- Job: one half of the wall of a robot's floor stand. The other half meets it on the stand's middle plane.
- Below: an eight-sided floor plate, 15 mm thick and 476 mm across, its four main sides 266 mm long. The wall is welded on top of it.
- Above: an eight-sided top plate, 480 mm across, with its underside 431 mm above the floor plate.
- Inside: eight M16 floor anchors on a 396 mm circle. A fitter must reach them from this side with a spanner while the robot is in place.
- Load on the whole wall: a tilting moment of up to 6,000 N m and a twist of 3,250 N m from the drive, or up to 15,000 N m if the robot overruns onto its end stop at full speed.
- Coolant splashes on it.
- 1,500 a year.

The wall has to stand outside the anchors, leave a ledge for the weld and let an arm in. I cut it from 6 mm S235 by laser and give it four 45 degree bends. One blank, 795 × 431 mm, then makes half the octagon, and only two upright seams remain to be welded.

The finished wall is 464 mm across, which leaves 6 mm of floor plate outside it for the fillet weld. The anchors' centres lie 28 mm or more inside it.

The hand hole is 170 × 220 mm with 50 mm corners, centred about 200 mm above the floor. It weakens this side most. With it, the octagon still has a section modulus of about 0.89 million mm³, so 6,000 N m makes less than 7 MPa. The wall encloses 0.19 million mm², so the overrun's twist of 15,000 N m makes about 7 MPa of shear in it. Six times that, which I allow at the edge of the hand hole, is 40 MPa, and S235 yields at 235 MPa. Strength therefore does not set the thickness. The wall is painted after welding.

CAD program (FreeCAD, mm):

```python
"""Pedestal back.

The origin is the middle of the broad side's outer face, 230.5 mm above the floor; y points up and z into the stand.
"""

import math
import FreeCAD as App
import Part
from FreeCAD import Vector


def polar(r, angle, at=(0, 0)):
    return at[0] + r * math.cos(math.radians(angle)), at[1] + r * math.sin(math.radians(angle))


BEND_RADIUS = 1.5  # the inside radius in thicknesses

PEDESTAL_HEIGHT = 470
PEDESTAL_HALF, PEDESTAL_FACET, PEDESTAL_WALL, TOP_PLATE, FLOOR_PLATE = 232, 130, 6, 24, 15  # plate thicknesses
SHELL_HEIGHT = PEDESTAL_HEIGHT - TOP_PLATE - FLOOR_PLATE

INSIDE = BEND_RADIUS * PEDESTAL_WALL
OUTSIDE = INSIDE + PEDESTAL_WALL
TANGENT = OUTSIDE * math.tan(math.radians(22.5))  # from an outside corner to the start of its bend

# Bend centres (x, z) and start angles, from the left flank to the right
FACET_X = PEDESTAL_FACET - TANGENT
FLANK_X = PEDESTAL_HALF - OUTSIDE
FLANK_Z = PEDESTAL_HALF - PEDESTAL_FACET + TANGENT
BENDS = [
    ((-FLANK_X, FLANK_Z), 180),
    ((-FACET_X, OUTSIDE), 225),
    ((FACET_X, OUTSIDE), 270),
    ((FLANK_X, FLANK_Z), 315),
]


def skin(r):
    """The edges of one side of the sheet, with bend radius r."""
    y = -SHELL_HEIGHT / 2
    edges = []
    here = Vector(-FLANK_X - r, y, PEDESTAL_HALF)
    for centre, angle in BENDS:
        arc = []
        for t in (angle, angle + 22.5, angle + 45):
            x, z = polar(r, t, centre)
            arc.append(Vector(x, y, z))
        edges.append(Part.LineSegment(here, arc[0]).toShape())
        edges.append(Part.Arc(*arc).toShape())
        here = arc[2]
    edges.append(Part.LineSegment(here, Vector(FLANK_X + r, y, PEDESTAL_HALF)).toShape())
    return edges


edges = skin(OUTSIDE) + skin(INSIDE)
for s in (1, -1):
    edges.append(Part.LineSegment(
        Vector(s * (FLANK_X + INSIDE), -SHELL_HEIGHT / 2, PEDESTAL_HALF),
        Vector(s * (FLANK_X + OUTSIDE), -SHELL_HEIGHT / 2, PEDESTAL_HALF)).toShape())
profile = Part.Face(Part.Wire(Part.sortEdges(edges)[0]))
shell = profile.extrude(Vector(0, SHELL_HEIGHT, 0))

# hand hole to the anchors
window = Part.makeBox(170, 220, PEDESTAL_WALL + 2, Vector(-85, -30 - 110, -1))
window = window.makeFillet(50, [e for e in window.Edges if e.BoundBox.ZLength > PEDESTAL_WALL])

result = shell.cut(window)
Part.show(result)
```
